A power terminal in a transfer switch must also feed a thin control lead. This part takes that supply from the terminal without a second screw. Sizes are in mm from the terminal screw's axis.

- It lies between a flat contact, 13.4 wide, and the foot of a wire lug, 13.4 x 14, centred on the axis.
- An M5 screw comes up through the contact and stands 6.3 above it. At least 5 of that must remain in the lug.
- The terminal's full 70 A crosses the part from lug to contact.
- The control lead ends in a standard 4.8 x 0.8 quick-connect receptacle with a detent. It is pushed on from outside, beyond the lug's face at 7. It carries 0.2 A, and about 2 A for a moment.
- Walls 14 apart stand on both sides of the terminal.
- Dry enclosure, 40 °C outside it.
- 80,000 a year.

Two currents meet here: 70 A passes straight through the thickness, and a small one leaves along the blade.

- **Pad, 13.4 x 14.** It matches the lug's foot, so the lug stands level and the main current has the whole face to cross. The walls, 0.3 away on each side, stop the pad from turning as the screw is tightened.
- **Thickness, 0.8.** The receptacle asks for it, and the same sheet serves as the pad. The screw still has 6.3 - 0.8 = 5.5 mm in the lug.
- **Blade, 4.8 wide.** It stands 7 clear of the lug. A 1.4 hole, 3.3 from its end, catches the receptacle's detent. Rounded corners lead the receptacle on.
- **Hole, 5.3.** It clears the M5 screw.

Brass is stiff enough for a push-on blade and conducts well. The flat part is pierced and blanked in one die, tumbled, then tinned to keep both joints free of oxide.

CAD program (FreeCAD, mm):

```python
"""Tap tab."""

import FreeCAD as App
import Part
from FreeCAD import Vector

POLE_W = 14
PLAY = 0.3
BLADE_W, BLADE_T, BLADE_L, DETENT_D, DETENT_L = 4.8, 0.8, 7, 1.4, 3.3  # quick-connect tab 4.8 x 0.8, IEC 61210
LUG_W = POLE_W - 2 * PLAY
LUG_L = 14
M5_HOLE = 5.3


def rounded_plate(width, length, r, y=0):
    """Makes a plate of the blade's thickness, centred at (0, y), with its upright edges rounded."""
    plate = Part.makeBox(width, length, BLADE_T, Vector(-width / 2, y - length / 2, 0))
    upright = [e for e in plate.Edges if abs(e.CenterOfMass.z - BLADE_T / 2) < 1e-6]
    return plate.makeFillet(r, upright)


lug = rounded_plate(LUG_W, LUG_L, 1)
blade = rounded_plate(BLADE_W, 2 * BLADE_L, 0.8, LUG_L / 2)
tab = lug.fuse(blade).removeSplitter()
tab = tab.cut(Part.makeCylinder(DETENT_D / 2, BLADE_T, Vector(0, LUG_L / 2 + BLADE_L - DETENT_L, 0)))
tab = tab.cut(Part.makeCylinder(M5_HOLE / 2, BLADE_T))

result = tab
Part.show(result)
```
